A mower's cutting deck hangs on two equal links, one 27 mm above the other, which keep it upright while it rises and falls by 20 mm. Design the link.

Datum: its pivot on the chassis. The pivot on the deck is 85 mm ahead, level with it at mid-height. Both pins are 6.0 mm in diameter and run across. At each end the link sits between two cheeks, at least 40.3 mm apart. A wall stands 7.6 mm behind the chassis pivot.

The deck weighs up to 20 N and is lifted 42 mm off its centre, so it tries to roll sideways with 0.84 N m, and only the two links resist. Over the 260 mm cut the link's own play should cost no more than 2 mm. If the deck runs into a root, one link is pushed lengthwise with 460 N. The place is dry and sees little dust. 20,000 a year.

Strength is easy here; staying level is the task. The link is 40 mm wide, all that the cheeks allow, because play at the pins turns into tilt over that width. A 6.1 mm hole on a 6.0 mm pin gives 0.1 / 40 rad at each eye. Both eyes together tilt a 260 mm cut by 1.3 mm.

Against twist, two flanges about 2 mm thick run the full width, 11 mm apart over their faces. Six slanted ribs and a 2.4 mm web in the middle brace them. Slanted ribs resist the flanges' shearing past each other, which plain cross ribs would allow.

The 460 N push spreads over more than 150 mm², about 3 MPa. PA6-GF30 is stiff and wears well on a pin. The cells open to both sides, so two mould halves form them without slides. The eyes are 12 mm across and clear the rear wall; their holes are drilled straight after moulding.

CAD program (build123d, mm):

```python
"""Link. Two flanges, braced by slanted ribs, so that it holds the deck level without twisting. Its origin is the middle of its pivot on the chassis."""

import math
from build123d import *

DRAFT = 1
FINE_DRAFT = 0.6  # ribs, bosses and deep bores
RIB_ROOT = 1
LINK_L = 85
LINK_W = 40
PIN_D = 6
LINK_H, LINK_EYE, LINK_FLANGE, LINK_WEB, LINK_RIB, LINK_RIBS = 11, 12, 2, 2.4, 1.8, 6
CUT = Mode.SUBTRACT
SIDES = (1, -1)
LEFT = Plane(origin=(0, 0, 0), x_dir=(0, 1, 0), z_dir=(1, 0, 0))  # sketches in (y, z), drawn along +x


def oblong(x0, x1, y0, y1, r=0):
    with BuildSketch() as flat:
        with Locations(((x0 + x1) / 2, (y0 + y1) / 2)):
            if r:
                RectangleRounded(abs(x1 - x0), abs(y1 - y0), r)
            else:
                Rectangle(abs(x1 - x0), abs(y1 - y0))
    return flat.sketch


def outline(points):
    """A polygon; a third number rounds that corner."""
    area = sum(a[0] * b[1] - b[0] * a[1] for a, b in zip(points, points[1:] + points[:1]))
    with BuildSketch() as flat:
        Polygon(*[p[:2] for p in (points if area > 0 else points[::-1])], align=None)
        for x, y, r in (p for p in points if len(p) == 3):
            fillet(flat.vertices().sort_by_distance((x, y, 0))[0], r)
    return flat.sketch


def drawn(sketch, z0, z1, draft=DRAFT, on=Plane.XY):
    """The sketch at z0, extruded to z1 and drawn in by the draft."""
    faces, way = [f if f.normal_at().Z > 0 else -f for f in sketch.faces()], Vector(0, 0, abs(z1 - z0))
    solids = [Solid.extrude_taper(f, way, draft) if draft else Solid.extrude(f, way) for f in faces]
    return [(s if z1 > z0 else s.mirror(Plane.XY)).moved(on.location * Pos(0, 0, z0)) for s in solids]


def pad(sketch, z0, z1, draft=DRAFT, on=Plane.XY, mode=Mode.ADD):
    add(drawn(sketch, z0, z1, draft, on), mode=mode)


def pocket(sketch, z0, z1, draft=DRAFT, on=Plane.XY):
    pad(sketch, z0, z1, draft, on, CUT)


def bosses(points, d, z0, z1, on=Plane.XY, mode=Mode.ADD, draft=FINE_DRAFT):
    """Round bosses, d across at their free end z1."""
    root, way = d / 2 + abs(z1 - z0) * math.tan(math.radians(draft)), (0, 0, 1 if z1 > z0 else -1)
    add([Solid.make_cone(root, d / 2, abs(z1 - z0), Plane((p[0], p[1], z0), z_dir=way)).moved(on.location) for p in points], mode=mode)


def holes(points, d, z0, z1, on=Plane.XY, mode=CUT):
    add([Solid.make_cylinder(d / 2, abs(z1 - z0), Plane((p[0], p[1], min(z0, z1)))).moved(on.location) for p in points], mode=mode)


eyes, bay, rise = [(0, 0), (-LINK_L, 0)], (LINK_L - LINK_EYE) / LINK_RIBS, LINK_H - 2 * LINK_FLANGE + LINK_RIB
nodes = [((k - LINK_RIBS / 2) * bay - LINK_L / 2, (-1) ** k * rise / 2) for k in range(LINK_RIBS + 1)]  # where the ribs meet the flanges
nodes = [(nodes[0][0], nodes[1][1]), *nodes, (nodes[-1][0], nodes[-2][1])]
with BuildSketch() as cells:
    for k in range(LINK_RIBS + 1):
        add(offset(outline(nodes[k:k + 3]), -LINK_RIB / 2, mode=Mode.PRIVATE))
    fillet(cells.vertices(), RIB_ROOT)
with BuildPart() as link:
    for side in SIDES:
        bosses(eyes, LINK_EYE, 0, side * LINK_W / 2, LEFT)
        pad(oblong(-LINK_L, 0, -LINK_H / 2, LINK_H / 2), 0, side * LINK_W / 2, FINE_DRAFT, LEFT)
        pocket(cells.sketch, side * LINK_W / 2, side * LINK_WEB / 2, FINE_DRAFT, LEFT)
    holes(eyes, PIN_D + 0.1, -LINK_W, LINK_W, LEFT)

result = link.part
```
